- Outboard half of the folding joint in a drone's arm; 900 a year.
- Datum: arm axis beside the pin; x outward.
- Vertical 6 mm pin at y 27. The arm folds 115 degrees by hand.
- Two bronze washers run on the pin in the inboard half's 18.6 mm fork: collars 13 mm across and 1.8 mm thick, spigots 8.03 by 6 mm.
- The inboard half's jaw, 44.1 mm bore, reaches x 37 on the side away from the pin. Its outside tapers from 52 to 49 mm over the last 14 mm.
- A locking sleeve with the same taper closes over the joint. It has an M48 × 3 thread from x 73 to 100 and must not shake loose.
- Carbon tube, 40 mm outside, begins at x 22 and has a 3.1 mm hole in its +y side at x 41.5.
- Leads pass through a liner, 35 mm outside, x 7 to 22.
- Rotor thrust: 147 N upward at x 475. Outdoors, wet.

The thrust puts 147 × 0.475 = 70 N m on the joint, too much for a hand-fitted pin to hold without rocking. The pin therefore only guides the swing, and this part completes the jaw's cone on the pin's side, so that the sleeve wedges both halves together.

Most of the shape is round, so I turn it from hollow 6061-T6 bar and mill the rest. The 44 mm barrel sits in the jaw. Its 40.1 mm seat takes 78 mm of tube for bonding. Just beyond the cone the wall carries 147 × 0.438 = 64 N m at about 25 MPa.

The M48 × 3 thread is 20 mm long. A collar at x 52 holds an O-ring that drags on the sleeve. The tongue is 14.8 mm thick; with both washer collars it fills the fork but for 0.2 mm. Its 8 mm hole takes the spigots as a press fit. An M3 thread at x 41.5 takes a screw that locates the tube.

CAD program (build123d, mm):

```python
"""Hinge outer."""

from build123d import *

TUBE_D = 40
BOND = 0.1  # play of a bonded or pinched seat
LEAD_IN = 0.5
PIN_Y = 27
EAR_R = 7
TONGUE_Z = 7.4
LUG_Z = 9
FRICTION_SPIGOT_D = 8
BLOCK_D = 52
HINGE_BORE = 35
JAW_TIP = 37
JAW_CONE_L = 14
JAW_TIP_D = 49
BARREL_D, OUTER_TUBE_FROM = 44, 22
LUG_TO, LUG_FILLET = 17, 4
CONE_EDGE = 4  # the outer half's share of the cone begins here
LOCK_THREAD_D = 48
LOCK_THREAD_FROM = 80
RING_X = 52
RING_GROOVE = (44.6, 3.15)
RING_COLLAR_W = 8
SLEEVE_D = 56
SLEEVE_TO = 100
ROOT_SCREW_X, OUTER_SCREW_X = -44, 41.5  # x of the tubes' locating screws, in the inboard half and in this one


def facing(origin, direction):
    """A place whose z points along the direction."""
    return Plane(origin, z_dir=direction).location


def turned(profile, axis=Axis.Z):
    """A solid of revolution from (diameter, position along the axis) corners."""
    with BuildPart() as solid:
        with BuildSketch(Plane.XZ):
            Polygon(*[(d / 2, t) if axis == Axis.Z else (t, d / 2) for d, t in profile], align=None)
        revolve(axis=axis)
    return solid.part


TUBE_SEAT = TUBE_D + BOND
ROOT_SCREW, OUTER_SCREW = (facing((x, BARREL_D / 2, 0), (0, 1, 0)) for x in (ROOT_SCREW_X, OUTER_SCREW_X))
JAW_OUTSIDE = [(JAW_TIP_D, JAW_TIP), (BLOCK_D, JAW_TIP - JAW_CONE_L), (BLOCK_D, EAR_R)]
THREAD_FLANK = 2
COLLAR_FROM, COLLAR_TO = RING_X - RING_COLLAR_W / 2, RING_X + RING_COLLAR_W / 2
BARREL_OUTSIDE = [(BARREL_D, JAW_TIP), (BARREL_D, COLLAR_FROM - THREAD_FLANK), (LOCK_THREAD_D, COLLAR_FROM), (LOCK_THREAD_D, COLLAR_TO), (BARREL_D, COLLAR_TO),
                  (BARREL_D, LOCK_THREAD_FROM - THREAD_FLANK), (LOCK_THREAD_D, LOCK_THREAD_FROM), (LOCK_THREAD_D, SLEEVE_TO - THREAD_FLANK), (BARREL_D, SLEEVE_TO)]
BARREL_INSIDE = [(TUBE_SEAT + 2 * LEAD_IN, SLEEVE_TO), (TUBE_SEAT, SLEEVE_TO - LEAD_IN), (TUBE_SEAT, OUTER_TUBE_FROM), (HINGE_BORE, OUTER_TUBE_FROM)]
CONE_OUTSIDE = [*JAW_OUTSIDE[:2], (BLOCK_D, LUG_TO)]


def outer_cone():
    """The half that completes the jaw's cone, so that the sleeve wedges both halves of the hinge together."""
    with BuildPart() as cone:
        with BuildSketch(Plane.YZ.offset(LUG_TO)) as section:
            Circle(BARREL_D / 2)
            with Locations((CONE_EDGE, 0)):
                Rectangle(BLOCK_D, 2 * BLOCK_D, align=(Align.MIN, Align.CENTER))
            fillet(section.vertices().filter_by(lambda v: abs(v.Y) < BARREL_D / 2 and 0 < v.X < BARREL_D / 2), LUG_FILLET)
        extrude(amount=JAW_TIP - LUG_TO)
        add(turned([(0, JAW_TIP), *CONE_OUTSIDE, (0, LUG_TO)], Axis.X), mode=Mode.INTERSECT)
    return cone.part


def washer(bore, d, thickness):
    return turned([(bore, 0), (d, 0), (d, thickness), (bore, thickness)])


with BuildPart() as outer:
    with BuildSketch(Plane.YZ.offset(EAR_R)) as collar:
        Circle(BARREL_D / 2)
        Rectangle(PIN_Y + EAR_R, 2 * LUG_Z, align=(Align.MIN, Align.CENTER))
        fillet(collar.vertices().filter_by(lambda v: 0 < v.X < PIN_Y and abs(v.Y) > 1), LUG_FILLET)
    extrude(amount=LUG_TO - EAR_R)
    chamfer(outer.edges().filter_by(Axis.Z).group_by(Axis.Y)[-1].sort_by(Axis.X)[-1], 4)
    with BuildSketch(Plane.XY.offset(-TONGUE_Z)):
        with Locations((0, PIN_Y)):
            Circle(EAR_R)
            Rectangle(EAR_R, 2 * EAR_R, align=(Align.MIN, Align.CENTER))
            Circle(FRICTION_SPIGOT_D / 2, mode=Mode.SUBTRACT)
    extrude(amount=2 * TONGUE_Z)
    add(outer_cone())
    add(turned([(0, JAW_TIP), *BARREL_OUTSIDE, (0, SLEEVE_TO)], Axis.X))
    add(turned([(0, SLEEVE_TO), *BARREL_INSIDE, (HINGE_BORE, EAR_R), (0, EAR_R)], Axis.X), mode=Mode.SUBTRACT)
    with Locations(facing((RING_X - RING_GROOVE[1] / 2, 0, 0), (1, 0, 0))):
        add(washer(RING_GROOVE[0], SLEEVE_D, RING_GROOVE[1]), mode=Mode.SUBTRACT)
    with Locations(OUTER_SCREW):
        Cylinder(1.5, 8, mode=Mode.SUBTRACT)  # M3

result = outer.part
```
